A drone's 28.575 mm arm tube is held at its root between two flat plates 36 mm apart, with its axis midway. The lower half of the holder exists: 56 mm along the tube, 48 mm across and 17.6 mm high, with M4 threads 24 mm each way along the tube and 20 mm each way across it, measured from its middle. Design the upper half, which fills the space up to the top plate. The two outboard screws come down through that plate; the inboard pair must hold the arm while the plate is off, and the plate has no holes for them. The rotor lifts 52 N, 438 mm outboard of the middle. Tubes may be 0.13 mm undersize. The drone flies outdoors, and 1,200 holders are needed a year.

Lift tips the tube up at the outboard end. About the inboard screws, 52 N x 462 mm over 48 mm puts 500 N into the outboard saddle, shared by two M4 screws. The force sits at the ends, so the metal does too: two saddles, each 8 mm long, joined by 4 mm rails round an open middle. I mill it from 6061-T6, and the window's 3.5 mm corners suit an ordinary cutter.

The half is 17.6 mm high like its partner, which leaves 0.8 mm between them. The screws can therefore close on an undersize tube before the halves touch.

At the inboard end I cut the sides down by 10 mm, leaving a 32 mm crown against the plate. The ears beside it take cap screws whose 4 mm heads stay under the plate, so the arm remains clamped when the plate is lifted. The rails are relieved by the same 10 mm. All four holes are 4.5 mm, because the threads are in the lower half.

The part in CadQuery (millimetres):

```python
"""Upper clamp."""

import cadquery as cq

CLEAR = {2: 2.4, 3: 3.4, 4: 4.5}  # clearance holes by thread
PLATE_GAP = 36
ARM_D = 28.575
CLAMP_L = 56
CLAMP_W = 48
CLAMP_SPLIT = 0.8
SADDLE_L, RAIL_T, RAIL_DROP, MILL_R, SADDLE_CROWN = 8, 4, 10, 3.5, 32  # the crown lies between the ears
OUTER_HOLES, INNER_HOLES = ([(sx * (CLAMP_L - SADDLE_L) / 2, sy * 20) for sy in (1, -1)] for sx in (1, -1))
CLAMP_HOLES = OUTER_HOLES + INNER_HOLES
UP = (True, True, False)


def plate_face():
    return cq.Workplane("XY", origin=(0, 0, -PLATE_GAP / 2))


def clamp_window():
    return (
        plate_face()
        .box(CLAMP_L - 2 * SADDLE_L, CLAMP_W - 2 * RAIL_T, PLATE_GAP / 2, centered=UP)
        .edges("|Z")
        .fillet(MILL_R)
    )


def clamp_half(hole):
    """Two saddles and two rails. The tube's axis is x; the face on the plate lies below it."""
    tube = cq.Workplane("YZ").circle(ARM_D / 2).extrude(CLAMP_L / 2, both=True)
    return (
        plate_face()
        .box(CLAMP_L, CLAMP_W, (PLATE_GAP - CLAMP_SPLIT) / 2, centered=UP)
        .edges("|Z")
        .fillet(3)
        .faces("<Z")
        .workplane(origin=(0, 0, -PLATE_GAP / 2))
        .pushPoints(CLAMP_HOLES)
        .hole(hole)
        .cut(clamp_window())
        .cut(tube)
        .cut(plate_face().box(CLAMP_L - 2 * SADDLE_L, CLAMP_W, RAIL_DROP, centered=UP))
    )


ears = (
    plate_face()
    .pushPoints([(-CLAMP_L / 4, s * (CLAMP_W + SADDLE_CROWN) / 4) for s in (1, -1)])
    .rect(CLAMP_L / 2, (CLAMP_W - SADDLE_CROWN) / 2)
    .extrude(RAIL_DROP)
)
clamp = clamp_half(CLEAR[4]).cut(ears)

result = clamp
```
